Inside the dry nose of a small diving vehicle, this part carries a tilting camera cradle and its 9 g servo, and slides in from the front, 150 a year. From the tilt axis, which crosses the hull's axis, the hull's bore is 63.5 mm from 4 to 14 mm and from 41.5 to 51 mm aft and wider between; the dome's flange, 60 mm in bore, ends 4 mm aft, and an upright 36 mm cylinder stands 83 mm aft, within reach from 20.5 to 27.5 mm above the axis. The cradle's end faces lie 22.95 mm to each side and turn on 4 mm shoulder screws, the servo's shaft lies parallel 29 mm aft with its ears' underside 6.7 mm to port and screw holes 19.2 mm below and 8.6 mm above the shaft, its gear's screw head reaches 23.6 mm to port, and wires must pass aft without stray reflections reaching the dome.

Cheeks, servo posts and a bulkhead in one piece would take many set-ups to mill. Loads are slight and the place is dry, so I print it in PA12 and dye it black against reflections.

The bulkhead is 5 mm thick and starts 43 mm aft, on the rear land. It is 0.35 mm a side under the bore, and an O-ring in its rim takes up that play. A yoke reaches aft, 21 to 25 mm above the axis, and embraces the upright cylinder: that sets the depth and stops the frame from rolling. Ears on the cheeks start 4.4 mm aft, just behind the dome's flange, which shuts the frame in.

The cheeks are 3 mm thick with 0.25 mm of play at each end of the cradle. Further aft they step out by 3 mm, to clear the gear's screw, and a 5 mm hole lets a driver reach it. A window of 11 x 22 mm in the bulkhead passes the wires.

The part in build123d (millimetres):

```python
"""Camera frame."""

import math
from build123d import *

DOME_Y = -83
SINTER_SLIP = 0.25  # play in a hole of sintered nylon
SMALL_CORD, LARGE_CORD = 1.5, 2
GROOVE_DEPTH = {SMALL_CORD: 1.2, LARGE_CORD: 1.6}
GROOVE_W = {SMALL_CORD: 2, LARGE_CORD: 2.7}
DOME_FLANGE_T = 4
HULL_BORE = 63.5
BOSS_SPIGOT_D = 36
CRADLE_W = 36
MODULE = 1
TILT_TEETH = 34
SERVO_TEETH = 24
SPLINE_GRIP = 2.5
GEAR_SPAN = MODULE * (TILT_TEETH + SERVO_TEETH) / 2
CHEEK_X = 23.2
CHEEK_T = 3
CHEEK_H = 9
CHEEK_STEP_Y = 11
PIVOT_D = 4
BULKHEAD_Y, BULKHEAD_T = 43, 5
YOKE_W, YOKE_AT, YOKE_T = 28, 21, 4  # meets the upright cylinder, which sets the frame's depth and keeps it from rolling
EAR_X, EAR_Y = 31, DOME_FLANGE_T + 0.4  # the dome's flange stands before these ears
PILOT_D = 1.7  # for 2.2 mm thread-forming screws
SERVO_HOLES = (-19.2, 8.6)
SPLINE_TOP = 13.8
SERVO_X = CRADLE_W / 2 + SPLINE_GRIP - SPLINE_TOP
WIRE_WINDOW_X, WIRE_WINDOW_W, WIRE_WINDOW_H = -17.5, 11, 22
ON_BASE = (Align.CENTER, Align.CENTER, Align.MIN)


def radial(angle, r, z):
    """A place on a turned piece whose z points outward."""
    return Rot(0, 0, angle) * Pos(r, 0, z) * Rot(0, 90, 0)


outer = CHEEK_X + CHEEK_T
with BuildPart() as frame:
    with BuildSketch(Plane.XZ.offset(-BULKHEAD_Y)):  # bulkhead, which an O-ring holds snug in the hull
        Circle(HULL_BORE / 2 - 0.35)
        with Locations((WIRE_WINDOW_X, 2)):
            RectangleRounded(WIRE_WINDOW_W, WIRE_WINDOW_H, 2, mode=Mode.SUBTRACT)
    extrude(amount=-BULKHEAD_T)
    with BuildSketch(Plane.XZ.offset(-BULKHEAD_Y - BULKHEAD_T / 2)):
        Circle(HULL_BORE / 2)
        Circle(HULL_BORE / 2 - GROOVE_DEPTH[SMALL_CORD], mode=Mode.SUBTRACT)
    extrude(amount=GROOVE_W[SMALL_CORD] / 2, both=True, mode=Mode.SUBTRACT)
    with BuildSketch(Plane.XY.offset(YOKE_AT)):
        with Locations((0, BULKHEAD_Y)):
            Rectangle(YOKE_W, -DOME_Y - BULKHEAD_Y - BOSS_SPIGOT_D / 2 + 5, align=ON_BASE[1:])
        with Locations((0, -DOME_Y)):
            Circle(BOSS_SPIGOT_D / 2, mode=Mode.SUBTRACT)
    extrude(amount=YOKE_T)
    with BuildSketch():  # cheeks, stepped out round the servo's gear
        Polygon((CHEEK_X, 0), (outer, 0), (outer, EAR_Y), (EAR_X, EAR_Y), (EAR_X, CHEEK_STEP_Y - 3), (outer + CHEEK_T, CHEEK_STEP_Y), (outer + CHEEK_T, BULKHEAD_Y),
                (outer, BULKHEAD_Y), (outer, CHEEK_STEP_Y + 3), (CHEEK_X, CHEEK_STEP_Y), align=None)
        mirror(about=Plane.YZ)
    extrude(amount=CHEEK_H / 2, both=True)
    with Locations(radial(0, CHEEK_X, 0), radial(180, CHEEK_X, 0)):
        Cylinder(CHEEK_H / 2, CHEEK_T, align=ON_BASE)
        Hole((PIVOT_D + SINTER_SLIP) / 2, CHEEK_T)
    with Locations(Pos(0, GEAR_SPAN, 0) * radial(0, outer, 0)):
        Hole(5 / 2, CHEEK_T)  # the driver's way to the gear's screw
    for z in SERVO_HOLES:  # posts under the servo's ears
        with Locations((SERVO_X, BULKHEAD_Y, z + math.copysign(0.8, z))):
            Box(7, BULKHEAD_Y - GEAR_SPAN + 4, 6, align=(Align.MAX, Align.MAX, Align.CENTER))
        with Locations(Pos(0, GEAR_SPAN, 0) * radial(0, SERVO_X, z)):
            Hole(PILOT_D / 2, 7)

result = frame.part
```
